In a robot's wrist, two small ball bearings sit one behind the other in a sleeve with a 26.04 mm bore and carry a gear shaft that turns at up to 6,800 rpm; this piece keeps their outer rings 3.5 mm apart. The inner rings, 20 mm across, turn with the shaft and must not be touched, and the gear pushes along the shaft with less than 100 N. There is grease all round it, it is dropped in by hand between the two bearings, and each robot has two such shafts, so 800 a year are needed.

Only the length matters for function, and it follows from the bearings: 3.5 mm. The outside is 25.9 mm, so the spacer drops into the bore by hand with 0.14 mm of play, and the rings then hold it square.

The free choice is the wall. A bore of 22.5 mm keeps it 1.25 mm away from the turning inner rings all round and still leaves a wall of 1.7 mm, stiff enough to turn without being squeezed out of round. Edges broken by 0.3 mm clear the corners of the rings and let it slip in.

Under 100 N its end faces, some 80 mm², carry little more than 1 MPa, so strength does not ask for steel. Aluminium 6061 cuts quickly. Each piece is turned from bar in a collet and parted off, and the second end is then faced.

The model, in build123d:

```python
"""Bearing spacer."""

from build123d import *

def outline(points, radius=0):
    face = Face(Wire.make_polygon(points))
    turns = [(Vector(b) - Vector(a)).get_angle(Vector(c) - Vector(b)) for a, b, c in zip(points[-1:] + points, points, points[1:] + points)]
    corners = [face.vertices().sort_by_distance(point)[0] for point, turn in zip(points, turns) if turn > 10]
    return face.fillet_2d(radius, corners) if radius else face


def sleeve_section(bore, d, z0, z1, edge):
    r, big = bore / 2, d / 2
    return [(r + edge, z0), (big - edge, z0), (big, z0 + edge), (big, z1 - edge), (big - edge, z1), (r + edge, z1), (r, z1 - edge), (r, z0 + edge)]


MITRE_BACK = 26.5
GEAR_BEARING = (17, 26, 5)
SLEEVE_END = 44
PINION_SEAL = (18, 24, 3)
SLEEVE_LIP = SLEEVE_END - PINION_SEAL[2] - 1
GEAR_BEARINGS = (MITRE_BACK, SLEEVE_LIP - GEAR_BEARING[2])


def bearing_spacer_section():
    return sleeve_section(GEAR_BEARING[1] - 3.5, GEAR_BEARING[1] - 0.1, GEAR_BEARINGS[0] + GEAR_BEARING[2], GEAR_BEARINGS[1], 0.3)


section = bearing_spacer_section()
cuts = ()

with BuildPart() as piece:
    with BuildSketch(Plane.XZ):
        add(section if isinstance(section, Face) else outline(section))
    revolve(axis=Axis.Z)
    for cut in cuts:
        add(cut.solids(), mode=Mode.SUBTRACT)

result = piece.part
```
